Design one side bar of a stacker's front leg. Two bars and two plates make a box leg that lies under a hollow fork.

- Datum: bogie pivot axis for lengths (rearward positive), floor for heights.
- Pivot pin: 20 diameter, 42.5 high, with a groove 17 in diameter and 6.2 wide at the middle of the bar's thickness; it must not slide or turn. It pushes up with 5.7 kN per bar.
- Leg plates: 15 thick, 90 wide between the bars, from 93 to 1,070, at heights 22–37 and 67–82.
- Lowered fork: underside at 84, top at 90. A slit 19 wide lies over the bar from 545 to 700.
- Carriage plate: from 720 to 760. Its arch is 84 high with R16 corners, and its side is 3 outside the bar.
- Carriage's roller plate: over the outer bar from 760 to 861; lowered, it comes down to 85.
- Chassis: front wall 980–992, cross wall at 1,180, battery floor's underside at 150 between them.
- A 15 mm hose crosses at 1,047, 102 high.
- Load wheels reach 89 ahead of the pivot and need side cover.
- 800 a year.

The bar is a cantilever from the front wall, so its depth follows the room above it. I cut it from 15 mm S355 by laser, which makes the stepped outline no harder than a straight one.

It is 60 deep along most of the fork, 2 mm under the fork's top sheet. Near the heel it rises into the slit, to 88 high. Under the carriage arch it drops to 70, because the arch's R16 corner would otherwise meet it. At the front wall it is 66 deep. There 5.7 kN × 0.98 m, on the bar and half of each plate, gives about 180 MPa.

Behind the wall it steps up to 150 and carries the battery floor. A 32 mm hole leaves room for a grommet round the hose.

The pin's hole is reamed through the welded leg. An M6 set screw from above locks the pin; the hole is opened to 6.6 above the thread. The front end runs 100 past the pivot and is rounded.

The part in CadQuery (millimetres):

```python
"""Leg bar. y runs rearward, with the bogie pivot at y = -730; z = 0 is the floor."""

import cadquery as cq

CLEAR = {3: 3.4, 4: 4.5, 5: 5.5, 6: 6.6, 8: 9, 10: 11, 12: 13.5, 16: 17.5}  # ISO 273 medium
FORK_TOP = 90
FORK_FACE = -10
ROOT_SLIT = (-185, -30, 19)
PLATE_T = 40
PLATE_BACK = FORK_FACE + PLATE_T
LEG_LOW = 22
LEG_TOP = 82
LEG_BAR_T = 15
LEG_END = -830
LEG_ROOT, LEG_WAIST = FORK_TOP - 2, 70  # the bars are deeper behind the mast, and lower in the carriage plate's arches
BOGIE_Y = -730
LOAD_WHEEL_D = 85
BOGIE_PIN_D = 20
PIN_GROOVE = 17
PIN_SCREW_TOP = (LOAD_WHEEL_D + PIN_GROOVE) / 2 + 12
WALL_Y = 250
WALL_T = 12
BULKHEAD_Y = 450
FLOOR_Z = 150
MAST_FRONT = 35
RAIL_DEEP = 121
MAST_BACK = MAST_FRONT + RAIL_DEEP
RAM_Y = MAST_BACK + 60
TUBE_D = 60
PORT_SEAT = 4
HOSE_Z = 102
HOSE_HOLE = 32
UNION_LEN = 40
UNION_THREAD = 10
ELBOW_DROP = 45
ELBOW_SEAT = UNION_LEN - UNION_THREAD
HOSE_Y = RAM_Y + TUBE_D / 2 - PORT_SEAT + ELBOW_SEAT + ELBOW_DROP

back = WALL_Y + WALL_T
bar = (
    cq.Workplane("YZ")
    .polyline([
        (LEG_END, LEG_LOW),
        (BULKHEAD_Y, LEG_LOW),
        (BULKHEAD_Y, FLOOR_Z),
        (back, FLOOR_Z),
        (back, LEG_ROOT),
        (MAST_BACK + 20, LEG_ROOT),
        (MAST_BACK - 20, LEG_TOP),
        (PLATE_BACK + 35, LEG_TOP),
        (PLATE_BACK + 10, LEG_WAIST),
        (FORK_FACE - 8, LEG_WAIST),
        (ROOT_SLIT[1] - 16, LEG_ROOT),
        (ROOT_SLIT[0] + 8, LEG_TOP),
        (LEG_END, LEG_TOP),
    ])
    .close()
    .moveTo(BOGIE_Y, LOAD_WHEEL_D / 2).circle(BOGIE_PIN_D / 2)
    .moveTo(HOSE_Y, HOSE_Z).circle(HOSE_HOLE / 2)
    .extrude(LEG_BAR_T / 2, both=True)
)

# rounded corners (y, z, radius)
for y, z, r in [
    (LEG_END, LEG_LOW, 20),
    (PLATE_BACK + 10, LEG_WAIST, 25),
    (FORK_FACE - 8, LEG_WAIST, 20),
    (LEG_END, LEG_TOP, 30),
]:
    bar = bar.edges("|X").edges(cq.selectors.NearestToPointSelector((0, y, z))).fillet(r)

# screw hole from the top of the bar down to the bogie pin
bar = (
    bar.copyWorkplane(cq.Workplane("XY", origin=(0, BOGIE_Y, LEG_TOP)))
    .pushPoints([(0, 0)])
    .cboreHole(6, CLEAR[6], LEG_TOP - PIN_SCREW_TOP, depth=LEG_TOP - LOAD_WHEEL_D / 2)
)

result = bar
```
